- One is needed a year, for the base frame of a printer's motion stage. It closes the frame at the end away from the motors.
- Datum: middle of its length, at mid-height. The frame is 530 mm wide.
- Two side members, 40 × 40 mm, butt against its inner face, centred at y = ±245 mm. Each has a 5/16-18 thread on its centreline, for a 25.4 mm button head screw with a head 13.9 mm across and a 3/16 in hexagon key. Nothing may stand proud of the outer face.
- Two side plates lie on top, 20 mm above the datum. Each is held by carriage bolts standing head down in this member at 198.5 and 245 mm from the middle; heads 18.3 mm, square necks 8.23 mm at most.
- Belts squeeze it lengthwise with up to 170 N, shared by two levels 52 and 68 mm above the datum, and 46.5 mm inward of it. Up to 50 °C.

The screws must pull the side members tight with no head outside. In 40 × 40 mm T-slot profile the button head can sit inside the inner slot and bear on the backs of its lips. The 13.9 mm head spans the 8.3 mm mouth with 2.8 mm on each side.

The key then has to come from the outer face, so a 7 mm hole goes straight through the member at y = ±245 mm, in line with each screw. A 3/16 in key is about 5.5 mm over its corners, so it passes.

The top slot takes the plates' carriage bolts wherever they are wanted and keeps their necks from turning, so it needs no machining.

The bar is 6063-T6, sawn and milled square to 530 mm. It also has one upright 7 mm hole 48 mm from the middle. The belts' 170 N alone is under 0.3 N/mm² on this section. Its levers, 60 mm upward on average and 46.5 mm inward, add bending of up to 10.2 and 7.9 N·m. With a section modulus of about 5300 mm³ either way, that is 1.9 and 1.5 N/mm². In all it stays under 4 N/mm², against a yield strength of about 170 N/mm².

CAD program (CadQuery, mm):

```python
"""Idler end member."""

import math
import cadquery as cq

FRAME = 530
PROFILE, PROFILE_R = 40, 2
SLOT_MOUTH, SLOT_LIP, LIP_R = 8.3, 4.3, 1  # takes a 5/16 bolt's square neck, 8.23 at most
SLOT_W, SLOT_SIDE, SLOT_DEEP, SLOT_R = 20, 3.8, 12.2, 0.5  # room behind the lips
CORE_D = 6.6  # tap drill of 5/16-18
VOID, VOID_AT, VOID_R = 6, 15, 1  # hollow in each corner
MEMBER_AT = (FRAME - PROFILE) / 2
KEY_HOLE_D = 7  # lets the hexagon key through to a frame screw
SPARE_HOLE_Y = -48  # upright hole in the cross member at the idler end


def rounded(corners):
    """An outline through corners (x, y, radius)."""
    points = [corner[:2] for corner in corners]
    outline = cq.Sketch().polygon([*points, points[0]])
    for radius in sorted({corner[2] for corner in corners}):
        spots = [corner[:2] for corner in corners if corner[2] == radius]
        outline = (
            outline.reset()
            .vertices()
            .filter(lambda v: any(math.dist(spot, v.toTuple()[:2]) < 1e-4 for spot in spots))
            .fillet(radius)
        )
    return outline.reset()


def profile_corners():
    half, mouth, room = PROFILE / 2, SLOT_MOUTH / 2, SLOT_W / 2
    lip, side, floor = half - SLOT_LIP, half - SLOT_LIP - SLOT_SIDE, half - SLOT_DEEP
    flank = [(mouth, half, LIP_R), *[(u, v, SLOT_R) for u, v in ((mouth, lip), (room, lip), (room, side), (room - side + floor, floor))]]
    face = [(half, half, PROFILE_R), *flank, *[(-u, v, r) for u, v, r in flank[::-1]]]
    return [(u * c - v * s, u * s + v * c, r) for c, s in ((1, 0), (0, 1), (-1, 0), (0, -1)) for u, v, r in face]


def make_motor_end_member():
    end = cq.Workplane("ZX", origin=(0, -FRAME / 2, 0))
    voids = (
        end.rarray(2 * VOID_AT, 2 * VOID_AT, 2, 2)
        .rect(VOID, VOID)
        .extrude(FRAME)
        .edges("|Y")
        .fillet(VOID_R)
    )
    return (
        cq.Workplane("ZX", origin=(0, -FRAME / 2, 0))
        .placeSketch(rounded(profile_corners()).circle(CORE_D / 2, mode="s"))
        .extrude(FRAME)
        .cut(voids)
        .copyWorkplane(cq.Workplane("YZ", origin=(PROFILE / 2, 0, 0)))
        .pushPoints([(MEMBER_AT, 0), (-MEMBER_AT, 0)])
        .hole(KEY_HOLE_D)
    )


result = (
    make_motor_end_member()
    .copyWorkplane(cq.Workplane("XY", origin=(0, 0, PROFILE / 2)))
    .pushPoints([(0, SPARE_HOLE_Y)])
    .hole(KEY_HOLE_D)
)
```
